- Floor and rear wall of a mains power supply; carries its insides. Datum (mm): x centreline, y back of front panel, z underside.
- Steel cover outside: inner faces x ±86.3 and y 0. M3 screws each side at (y, z) (11, 8.5), (94.75, 8.5), (181, 27). Its rear lip is screwed to the wall at x −48 and 64, z 34.
- Rear face, y 189.5, at (x, z): inlet (−55, 16), body 27 × 19.5, screws 40 apart; fan (8, 21), screws on a 30 square; DC socket (49, 12.6), 18 × 10, latch above.
- Floor, at (x, y): 5.4 standoffs (±75, 32.5), (−75, 142.5), (36, 141.5), (24, 54.5), (35, 180.5), (75, 180.5), (48.5, 14.8), (71.5, 14.8); M4 earth stud (−74, 156.5).
- Lamps face forward: x 60, z 10.4 and 15.5.
- Cord tie needs a hold beside the inlet.
- Plugs push 100 N. Air holes under 5. Earths the cover.
- 4,000 a year.

One sheet of galvanised steel DX51D, 1.0 mm, punched flat and folded, gives floor, wall and earth path in one piece. Only the outside is powder coated, with the laps and earth points masked so that they stay bare.

The front and side flanges are 14 high, enough for clinched M3 nuts at z 8.5. Dimples 0.3 high, 30 apart, bridge the play to the cover. The front flange is notched 15 wide for the lamps.

The upper side screws sit above the flanges, so the rear wall has two ears, 22 high, folded forward to carry their nuts. They also tie the wall to the cover against the plug's push. Corner reliefs keep the folds apart.

The inlet opening is 27.5 × 20, 0.25 clear a side. The socket's window clears it by 0.75, with a notch above for the latch. Behind the fan are 37 holes of 4.5. For the cord's tie, a bridge 4 wide is lanced 2.5 outward, which saves a bought part.

The model, in CadQuery:

```python
"""Tray."""

from math import sqrt
import cadquery as cq

BODY_W, BODY_D = 175, 189.5
BODY_H = 42  # level with the top of the faceplate; it slides on the floor of an open EIA-310 1U shelf
SHEET, COVER_T, COVER_PLAY = 1.0, 1.2, 0.3  # each sheet is bent at a radius of its thickness; the play takes the scatter of the bends
TRAY_W = BODY_W - 2 * (COVER_T + COVER_PLAY)
FLANGE_H, CORNER_GAP, RELIEF = 14, 0.3, 0.5  # the tray's flanges and corners
CORNER = 2 * SHEET + RELIEF
EAR_Z, EAR_H, EAR_RELIEF = 16, 22, 3  # the ears that tie the rear wall to the cover
M3_CLEAR = 3.6
CLINCH_D = 4.2
NUT_INSET = 8.5
FLANGE_SCREWS, EAR_SCREW_Z = [(11, NUT_INSET), (BODY_D / 2, NUT_INSET)], EAR_Z + EAR_H / 2  # y and z
SIDE_SCREWS = [*FLANGE_SCREWS, (BODY_D - NUT_INSET, EAR_SCREW_Z)]
BOND_XS, BOND_Z = (-48, 64), 34
DIMPLE_D, DIMPLE_PITCH, DIMPLE_COUNT = 2, 30, 6
DIMPLES = [DIMPLE_PITCH * (i - (DIMPLE_COUNT - 1) / 2) for i in range(DIMPLE_COUNT)]
BOND_SCREWS = [(x, BOND_Z) for x in BOND_XS]
VENT_D = 4.5
VENT_PITCH = 5.6
VENT_ROW = VENT_PITCH * sqrt(3) / 2
GRILLE = [(VENT_PITCH * (i + j / 2), VENT_ROW * j) for i in range(-3, 4) for j in range(-3, 4) if abs(i + j) <= 3]
INLET_X, INLET_Z, INLET_SCREWS = -55, 16, 40
INLET_HOLE = (27.5, 20)
ANCHOR_X, ANCHOR_L, ANCHOR_W, ANCHOR_H = -21, 14, 4, 2.5
STUD_AT = (-74, 156.5)
STUD_D = 4
INLET_NUTS = [(INLET_X + side * INLET_SCREWS / 2, INLET_Z) for side in (-1, 1)]
FAN_X = 8
FAN_Z = 21
FAN_SCREWS = 30
FAN_CLEAR = 3.8
BOARD_T = 1.6
STANDOFF_D = 5.4
STANDOFF_H = 6
BOARD_TOP = STANDOFF_H + BOARD_T
POWER_AT = (-80, 27.5)
POWER_HOLES, TONGUE_HOLES = [(5, 5), (5, 115), (155, 5), (116, 114), (104, 27)], [(115, 153), (155, 153)]
LIGHT_AT = (44, 2.8)
LIGHT_HOLES = [(4.5, 12), (27.5, 12)]
STANDOFFS = [(at[0] + x, at[1] + y) for at, holes in ((POWER_AT, POWER_HOLES + TONGUE_HOLES), (LIGHT_AT, LIGHT_HOLES)) for x, y in holes]
SOCKET_X = 49
SOCKET_BODY = (18, 12.8, 10)
SOCKET_WINDOW, LATCH_WINDOW = (19.5, 11.5), (7, 10)
SOCKET_Z, LATCH_Z = BOARD_TOP + SOCKET_BODY[2] / 2, BOARD_TOP + SOCKET_BODY[2]
LED_X = 60
LED_NOTCH_W, LED_NOTCH_Z = 15, 7  # where they pass the tray's front flange
UP = (True, True, False)


def channel(plane, width, height):
    """Section of a sheet folded to a U that stands on y = 0."""
    x, bend = width / 2, 2 * SHEET
    return (
        plane.moveTo(-x, height)
        .lineTo(-x, bend)
        .tangentArcPoint((bend - x, 0), relative=False)
        .lineTo(x - bend, 0)
        .tangentArcPoint((x, bend), relative=False)
        .lineTo(x, height)
        .lineTo(x - SHEET, height)
        .lineTo(x - SHEET, bend)
        .tangentArcPoint((x - bend, SHEET), relative=False)
        .lineTo(bend - x, SHEET)
        .tangentArcPoint((SHEET - x, bend), relative=False)
        .lineTo(SHEET - x, height)
        .close()
    )


def dimples(seats, depth=0):
    """What the dimples add to the outer face of a sheet, and take from the inner one."""
    return cq.Compound.makeCompound([
        cq.Solid.makeCone(DIMPLE_D / 2 + COVER_PLAY, DIMPLE_D / 2, COVER_PLAY, at - out * depth, out)
        for at, out in seats
    ])


span, middle = BODY_D - COVER_PLAY, (BODY_D + COVER_PLAY) / 2

# front flange and rear wall
tray = (
    channel(cq.Workplane("YZ", origin=(0, middle, 0)), span, BODY_H)
    .extrude(TRAY_W / 2, both=True)
    .cut(cq.Workplane(origin=(0, middle, 0)).box(2 * TRAY_W, span - 2 * CORNER, 2 * SHEET))
    .cut(cq.Workplane(origin=(0, middle - span / 2, FLANGE_H)).box(2 * TRAY_W, span, BODY_H, centered=UP))
)

# floor and side flanges
floor = channel(cq.Workplane("XZ", origin=(0, middle, 0)), TRAY_W, FLANGE_H)
tray = tray.union(floor.extrude(span / 2 - SHEET - CORNER_GAP, both=True))

# reliefs of the corners
tray = tray.cut(
    cq.Workplane(origin=(0, middle, 0)).rarray(TRAY_W, span, 2, 2).box(2 * CORNER, 2 * CORNER, 2 * CORNER)
)

# reliefs of the ears
tray = tray.cut(
    cq.Workplane(origin=(0, BODY_D, EAR_Z - EAR_RELIEF))
    .rarray(TRAY_W, 1, 2, 1)
    .box(2 * CORNER, 2 * SHEET, BODY_H, centered=UP)
)

# ears
ears = cq.Workplane(cq.Plane((0, BODY_D, EAR_Z), (-1, 0, 0), (0, 0, 1)))
tray = tray.union(channel(ears, TRAY_W, FLANGE_H).extrude(EAR_H))

tray = tray.cut(
    cq.Workplane(origin=(LED_X, COVER_PLAY, LED_NOTCH_Z)).box(LED_NOTCH_W, 2 * SHEET, FLANGE_H, centered=UP)
)

dimple_seats = [
    (cq.Vector(side * TRAY_W / 2, middle + y, NUT_INSET), cq.Vector(side, 0, 0)) for side in (-1, 1) for y in DIMPLES
] + [(cq.Vector(x, COVER_PLAY, NUT_INSET), cq.Vector(0, -1, 0)) for x in DIMPLES]
tray = tray.union(dimples(dimple_seats)).cut(dimples(dimple_seats, SHEET))

# seats of the clinched standoffs and the earth stud
tray = tray.cut(cq.Workplane().pushPoints(STANDOFFS).circle(STANDOFF_D / 2).extrude(SHEET))
tray = tray.cut(cq.Workplane().pushPoints([STUD_AT]).circle(STUD_D / 2).extrude(SHEET))

rear = cq.Workplane("XZ", origin=(0, BODY_D - SHEET, 0))  # inner face of the rear wall
for at, window in (((INLET_X, INLET_Z), INLET_HOLE), ((ANCHOR_X, INLET_Z), (ANCHOR_W, ANCHOR_L)),
                   ((SOCKET_X, SOCKET_Z), SOCKET_WINDOW), ((SOCKET_X, LATCH_Z), LATCH_WINDOW)):
    tray = tray.cut(rear.pushPoints([at]).rect(*window).extrude(-SHEET))

fan = cq.Workplane("XZ", origin=(FAN_X, BODY_D - SHEET, FAN_Z))
tray = tray.cut(fan.pushPoints(GRILLE).circle(VENT_D / 2).extrude(-SHEET))
tray = tray.cut(fan.rarray(FAN_SCREWS, FAN_SCREWS, 2, 2).circle(FAN_CLEAR / 2).extrude(-SHEET))

# the anchor, a lanced bridge
foot, top = ANCHOR_L / 2, ANCHOR_L / 2 - ANCHOR_H
arch = [(-foot, 0), (-top, ANCHOR_H), (top, ANCHOR_H), (foot, 0)]
tray = tray.union(
    cq.Workplane(cq.Plane((ANCHOR_X, BODY_D, INLET_Z), (0, 0, 1), (-1, 0, 0)))
    .polyline([(x, y - SHEET) for x, y in arch] + arch[::-1])
    .close()
    .extrude(ANCHOR_W / 2, both=True)
)

# clinch nuts in the side flanges, the ears and the rear wall, then the bond screws
tray = tray.cut(cq.Workplane("YZ").pushPoints(SIDE_SCREWS).circle(CLINCH_D / 2).extrude(BODY_W / 2, both=True))
tray = tray.cut(rear.pushPoints(INLET_NUTS).circle(CLINCH_D / 2).extrude(-SHEET))
tray = tray.cut(rear.pushPoints(BOND_SCREWS).circle(M3_CLEAR / 2).extrude(-SHEET))

result = tray
```
